Turning a robot's camera head from side to side is the job of this shaft, driven from below by a hobby servo. Heights are from the underside of the cap that holds its two bearings (12 mm bore, 5 mm wide, inner rings 14.9 mm across), which lie at 0 to 5 and 7 to 12 mm. The servo's 25-tooth spline, 5.9 mm over its tips and 5.4 mm at the roots, reaches up to 0.9 mm, its housing to −2.9 mm, and it stalls at 2 N m; the head's yoke, 8 mm thick, sits at 17 mm, held by three countersunk M3x12 screws on a 9.5 mm radius. The mast works outdoors, and 40 shafts are needed a year.

Only a short stretch of the servo's spline is free, so the shaft reaches down to −2.1 mm, 0.8 mm above the servo's housing. That gives 3 mm of engagement. At stall, 2 N m is about 700 N at the spline, or some 38 MPa on its flanks.

The shaft is turned from 303 stainless, which cuts freely and stands the weather. The spline is broached right through, as a broach needs a way out.

The 12 mm journal runs through both bearings. Above them a 14.8 mm step, 0.5 mm high, rests on the inner ring alone and keeps the flange off the outer one. Below them a groove takes a 12 mm circlip, so the head can't lift out.

The top flange is 26 mm across and 4.5 mm thick. Each M3 screw reaches 4 mm into it, which is eight turns of thread.

The model, in CadQuery:

```python
"""Pan shaft; z = 0 is the robot's deck, 173 mm below the underside of the bearings' cap."""

import math

import cadquery as cq

LEAD_IN = 0.4  # chamfer on seats, spigots and shaft ends
BOX_TOP = 181
BOX_CAP_T = 4
SERVO_TOP = 15.4
SPLINE_TEETH, SPLINE_D, SPLINE_ROOT = 25, 5.9, 5.4  # a standard servo's output
PAN_SERVO_Z, PAN_FLANGE_R = 158.5, 9.5
YOKE_Z = 190


def polar(r, angle):
    return r * math.cos(math.radians(angle)), r * math.sin(math.radians(angle))


def turned(start, outside):
    """A round piece: steps (diameter, up to z) from start."""
    points = [(0, start)]
    z0 = start
    for d, z in outside:
        points += [(d / 2, z0), (d / 2, z)]
        z0 = z
    points.append((0, z0))
    return cq.Workplane("XZ").polyline(points).close().revolve(360, (0, 0), (0, 1))


def servo_spline():
    return [polar((SPLINE_ROOT if k % 2 else SPLINE_D) / 2, k * 180 / SPLINE_TEETH) for k in range(2 * SPLINE_TEETH)]


PAN_CAP_Z = (BOX_TOP - 8, BOX_TOP + BOX_CAP_T)

(low, top), spline = PAN_CAP_Z, PAN_SERVO_Z + SERVO_TOP
shaft = (
    turned(spline - 3, [(12, low - 1.1), (11.5, low), (12, top), (14.8, top + 0.5), (26, YOKE_Z)])
    .faces("<Z").edges().chamfer(LEAD_IN)
)
shaft = shaft.cut(cq.Workplane("XY").polyline(servo_spline()).close().extrude(YOKE_Z))
shaft = shaft.cut(
    cq.Workplane("XY", origin=(0, 0, YOKE_Z))
    .polarArray(PAN_FLANGE_R, 90, 360, 3)
    .circle(3 / 2)
    .extrude(top - YOKE_Z)
)

result = shaft
```
